Behind each removable plate of a waffle maker, one part must carry the heater and its sensors, throw heat back at the plate and keep spilt batter from the wiring. In mm, with x from the middle, y from the heel end and z outward from the joint: shell ledges beyond x ±57 and a cross wall at y 223.7 support it at z 14.3, with screws at (±47, 46) and (±47, 200). The plate's back reaches z 11.8. The heater is a 6.5 tube with its axis at z 13.3, legs at x ±27 and a cross run at y 196; near y 53 its ends turn away from the plate, 70° steep. Two sensors of 16 diameter pass through at (±11.5, 156), each with a 4 mm guide pin 12 further on. Two straps hold the heater, by 3 mm rivets at (±4.5, 79) and (±4.5, 182), and two springs hold the sensors, by 3 mm rivets at (±7, 120) and (±16, 120). An M3 screw at (-7.5, 62) holds a clip for the wiring. At the heel the part must back a rubber filler 15 wide, up to a round wire guard of 9.5 diameter at (0, 24.5). The plate's feet may press 100 N over the ledges. It must be earthed and reaches 170 °C; 120,000 a year.

Reflecting heat and carrying an earth both point to bare metal. Aluminium 3003-H14, 0.8 mm thick, is bright, light and soft enough to press.

The heater hangs lower than the tray's rim, so the middle is pressed into a well about 66 x 161 mm, with its floor at z 19.5. That leaves 3 mm under the tube. Round the well the sheet first rises into a dam, about 1.4 mm proud of the rim, which holds back a spill. Bend radii are 2.4 mm, three times the thickness.

The rim is 118 mm wide and lies flat on the ledges, so the feet's load goes through it into the shell without bending it.

Holes are pierced after pressing, so they stay in place. The heater's ends get slots of 10 x 7.5 mm, long toward the heel so that the hot tube can grow. The sensors get 17 mm holes and the guide pins slots 4.6 mm wide. A 4.5 mm hole takes an M4 earth screw.

The model, in CadQuery:

```python
"""Heater tray."""

from math import tan
import cadquery as cq

STAND = 51
PLAY = 0.3
CLEAR = 3.9
SMALL_CLEAR = 3.4
PLATE_L = 180
PLATE_Y = 131
FRONT = PLATE_Y + PLATE_L / 2
CATCH_Y = FRONT + 3
TRAY_W = 118
TRAY_T = 0.8
TRAY_Z = 13.5
TRAY_R = 2.4
TRAY_ENDS = (33, CATCH_Y)
WELL_W, WELL_L, WELL_R, WELL_Y, WELL_Z, DAM_Z, WELL_RUN, DAM_RUN = 66, 161, 7, 130, 19.5, 11, 5.4, 3.7
TUBE_D = 6.5
LEG_X = 27
COLD_Y = 55.5
SLOT_W, SLOT_L, SLOT_Y = TUBE_D + 1, 10, COLD_Y - 2.3  # the hot heater grows toward the heel
STRAP_Y = (79, 182)
STRAP_RIVETS = 9
RIVET_HOLE = 3.1
STAT_Y = 156
STAT_D = 16
STAT_HOLES = 24
SENSOR_REACH = 36
SENSOR_X = 11.5
LOOM_Y = 62
EARTH_Y = 102
EARTH_HOLE = 4.5
SENSORS = [(s * SENSOR_X, STAT_Y) for s in (1, -1)]  # the thermal fuse, then the thermostat
STOP_D = 4
CLIP_REACH = 7.5
CONDUIT_Y = 24.5
BELL_D = 9.5
SCREW_X = 47
TRAY_SCREW_Y = 46
FRONT_SCREW_Y = 200
REAR_SCREWS = [(s * SCREW_X, TRAY_SCREW_Y) for s in (1, -1)]
FRONT_SCREWS = [(s * SCREW_X, FRONT_SCREW_Y) for s in (1, -1)]
SENSOR_ROOTS = [(x, y - SENSOR_REACH) for x, y in SENSORS]
RIVETS = [(x + s * STRAP_RIVETS / 2, y) for x, y in [(0, y) for y in STRAP_Y] + SENSOR_ROOTS for s in (1, -1)]
LOOM_SCREW = (-CLIP_REACH, LOOM_Y)
TRAY_HOLES = [(REAR_SCREWS + FRONT_SCREWS, CLEAR), (RIVETS, RIVET_HOLE), ([LOOM_SCREW], SMALL_CLEAR),
              ([(0, EARTH_Y)], EARTH_HOLE), (SENSORS, STAT_D + 1)]
TRAY_SLOTS = [*((s * LEG_X, SLOT_Y, SLOT_L, SLOT_W) for s in (1, -1)),  # for the heater's cold ends
              *((x, y + STAT_HOLES / 2 - 2, 10, STOP_D + 2 * PLAY) for x, y in SENSORS)]  # for the sensors' guide pins
TONGUE_END = CONDUIT_Y + BELL_D / 2
TRAY_SIDE = [(8, TONGUE_END, 1.5), (8, TRAY_ENDS[0], 1.5), *((TRAY_W / 2, y, 4) for y in TRAY_ENDS)]
TRAY_OUTLINE = TRAY_SIDE + [(-x, y, r) for x, y, r in reversed(TRAY_SIDE)]


def outline(corners, height):
    """A plate through corners (x, y, radius)."""
    plate = cq.Workplane("XY").polyline([(x, y) for x, y, _ in corners]).close().extrude(height)
    for x, y, radius in corners:
        plate = plate.edges(cq.selectors.NearestToPointSelector((x, y, height / 2))).fillet(radius)
    return plate


def strip(section, middle, thickness, radius):
    """The section of a bent strip along a middle line, drawn on a workplane."""
    points = [cq.Vector(u, v) for u, v in middle]
    for path in (points, points[::-1]):  # out along one side, back along the other
        runs = [(b - a).normalized() for a, b in zip(path, path[1:])]
        sides = [cq.Vector(-d.y, d.x) * (thickness / 2) for d in runs]
        start, end = path[0] + sides[0], path[-1] + sides[-1]
        section = section.moveTo(start.x, start.y) if path is points else section.lineTo(start.x, start.y)
        for i, corner in enumerate(path[1:-1]):
            setback = (radius + thickness / 2) * tan(runs[i].getAngle(runs[i + 1]) / 2)
            a = corner - runs[i] * setback + sides[i]
            b = corner + runs[i + 1] * setback + sides[i + 1]
            section = section.lineTo(a.x, a.y).tangentArcPoint((b.x, b.y), relative=False)
        section = section.lineTo(end.x, end.y)
    return section.close()


def tray_sheet():
    """A reflecting well for the heater, a dam round it against spills, and a flat rim"""
    x, y, crest = WELL_W / 2 - WELL_R, WELL_L / 2 - WELL_R, WELL_R + WELL_RUN
    middle = [(u, z + TRAY_T / 2) for u, z in ((0, WELL_Z), (WELL_R, WELL_Z), (crest, DAM_Z), (crest + DAM_RUN, TRAY_Z), (70, TRAY_Z))]
    side = strip(cq.Workplane("XZ", origin=(x, 0, 0)), middle, TRAY_T, TRAY_R).extrude(-y)
    corner = strip(cq.Workplane("XZ", origin=(x, y, 0)), middle, TRAY_T, TRAY_R).revolve(90, (0, 0, 0), (0, 1, 0))
    end = strip(cq.Workplane("YZ", origin=(0, y, 0)), middle, TRAY_T, TRAY_R).extrude(x)
    well = cq.Workplane("XY", origin=(0, 0, WELL_Z)).box(x, y, TRAY_T, centered=False)
    quarter = side.union(corner).union(end).union(well)
    return quarter.mirror("YZ", union=True).mirror("XZ", union=True).translate((0, WELL_Y, 0))


tray = tray_sheet().intersect(outline(TRAY_OUTLINE, STAND))
for x, y, length, width in TRAY_SLOTS:
    tray = tray.cut(cq.Workplane("XY").center(x, y).slot2D(length, width, 90).extrude(STAND))
for places, d in TRAY_HOLES:
    tray = tray.cut(cq.Workplane("XY").pushPoints(places).circle(d / 2).extrude(STAND))

result = tray
```
